Behind a small fan's impeller, two 1 mm motor leads run down a hollow spoke and through a slot in the head's ring into the neck. This piece shuts them in, away from the blades, and keeps drips from the neck. Radii count from the fan axis, depths from the seam plane of the ring. The spoke's two side bars stand 14° apart; their front faces run from 17.2 mm behind the seam at radius 18.6 to 12.4 mm behind it at radius 42.7. From there the ring's bore leads forward to radius 42.9, 1.4 mm ahead of the seam. The slot in it is 2.6 mm wide at its rear end, 13.45 mm behind the seam, and opens forward by 0.6° per side. The ring's outside is at radius 45 at the seam; ahead of the seam only its lap stands, out to radius 43.82, and enters the front ring's rebate of radius 44. Blade tips turn at radius 39.3 and need 1.5 mm of air. It is fitted once, from the front; 200,000 a year.

The piece has to follow two faces, so it is an angled strip: one leg lies on the bars, the other climbs the ring's bore. Both are about 1.2 mm thick. The second leg's inner face is at radius 41.4 or more, which leaves the blade tips over 2 mm.

It spans 15.5°, a little more than the bars' centre lines, so each edge lands on a bar and has a face for cement. I choose ABS, which solvent cement joins well to an ABS housing, and the cement also closes the gaps round the leads.

A tapered tongue, 2.8 mm wide at its front, fills the slot. It stops short of the slot's rear end and leaves an opening about 1.2 mm high, just enough for two 1 mm leads side by side. A short heel outside it fills the rest of the slot at the seam.

The whole shape draws along the spoke, so a simple two-part mould makes it.

The part in CadQuery (millimetres):

```python
"""Lead cover. Shuts the motor's leads into the spoke, and the ring's slot against drips; its cement also seals round the leads"""

import math
import cadquery as cq

WALL, DRAFT, LONG_DRAFT = 1.6, 1, 0.6
HEAD_R = 45
BACK = 15
RING_R = 42.9
LAP_R = 43.82
LAP = 1.4
BAR_T = 2.5
SPOKE_ARC = 14
BOSS_R = 18.5
BOSS_Y = 20
LEAD_SLOT = 2.6
COVER_T, COVER_ARC = 1.2, SPOKE_ARC + 1.5


def slope(degrees):
    return math.tan(math.radians(degrees))


def cover_seat():
    """The line of (radius, z) along the front of the spoke's two bars and along the ring's bore."""
    fall, bore = (BOSS_Y - BACK) / (RING_R - BOSS_R + 0.8), RING_R - (BACK - BAR_T + LAP) * slope(DRAFT)
    return [*[(r, BAR_T + 0.2 - BOSS_Y + (r - BOSS_R + 0.6) * fall) for r in (BOSS_R + 0.1, bore)], (RING_R, LAP)]


top, corner, end = cover_seat()
bend = (corner[0] - COVER_T, corner[1] + COVER_T - 0.2)
cover = (
    cq.Workplane("XZ")
    .polyline([top, corner, end, (end[0] - COVER_T, LAP), bend, (top[0], top[1] + COVER_T)])
    .close()
    .revolve(COVER_ARC, (0, 0, 0), (0, 1, 0))
    .rotate((0, 0, 0), (0, 0, 1), -COVER_ARC / 2)
    .edges(cq.selectors.NearestToPointSelector((bend[0], 0, bend[1])))
    .fillet(0.5)
)
for r, front, back in (LAP_R, LAP, corner[1] + 0.1), (HEAD_R - 0.3, 0, -WALL):  # tongue that fills the slot, and a heel that completes the seam
    cover = cover.union(
        cq.Workplane("YX", origin=(r - 1.1, 0, front))
        .rect(LEAD_SLOT + 0.2, 2.2)
        .extrude(front - back, taper=LONG_DRAFT)
    )

result = cover
```
